- Anchor for the screw that tightens a small timing belt inside a robot's forearm. The screw, an M3 hexagon screw, pulls a sliding motor plate towards this part.
- Seat: flat floor of a milled pocket, 11 × 62 mm with 4.2 mm corner radii, with two M3 threads 50 mm apart on its long centre line.
- The plate's edge has an M3 thread midway between those two, 4 mm above the floor and square to the line that joins them. The edge is 6.5 mm from that line, and moves 1.5 mm either way.
- Belt pull: up to 100 N.
- Height available above the floor: 11 mm.
- Dry, closed space; 300 a year.

A bar across the pocket does the whole job, so I saw it from 8 mm square 6061 and drill three holes in a jig. No face needs milling.

With an 8 mm section the tightening screw lies at mid-height, 4 mm above the floor, in line with the thread in the plate. Half the width is 4 mm, so 2.5 mm remain to the plate's edge, and 1 mm when the plate is fully drawn back.

The length is 58 mm, which leaves 4 mm beyond the centre of each fixing screw and clears the pocket's rounded corners. All three holes are Ø3.4, clear for M3.

The weakest section is at the middle hole, where 4.6 mm of height is left. 100 N over the 50 mm span bends it with 1,250 N mm, which makes 25 MPa. That is little for this alloy.

The part in FreeCAD (millimetres):

```python
"""Tension block. Its jack screw draws the J5 motor plate back."""

import FreeCAD as App
import Part
from FreeCAD import Vector

CLEAR = {3: 3.4, 4: 4.5, 5: 5.5, 6: 6.6}
BLOCK = 8
BLOCK_L = 58

sheet = Part.makeBox(BLOCK, BLOCK_L, BLOCK, Vector(-BLOCK / 2, -BLOCK_L / 2, 0))
screws = [Part.makeCylinder(CLEAR[3] / 2, BLOCK, Vector(0, y, 0)) for y in (-25, 25)]
jack_screw = Part.makeCylinder(CLEAR[3] / 2, BLOCK, Vector(-BLOCK / 2, 0, BLOCK / 2), Vector(1, 0, 0))

result = sheet.cut(screws + [jack_screw])
Part.show(result)
```
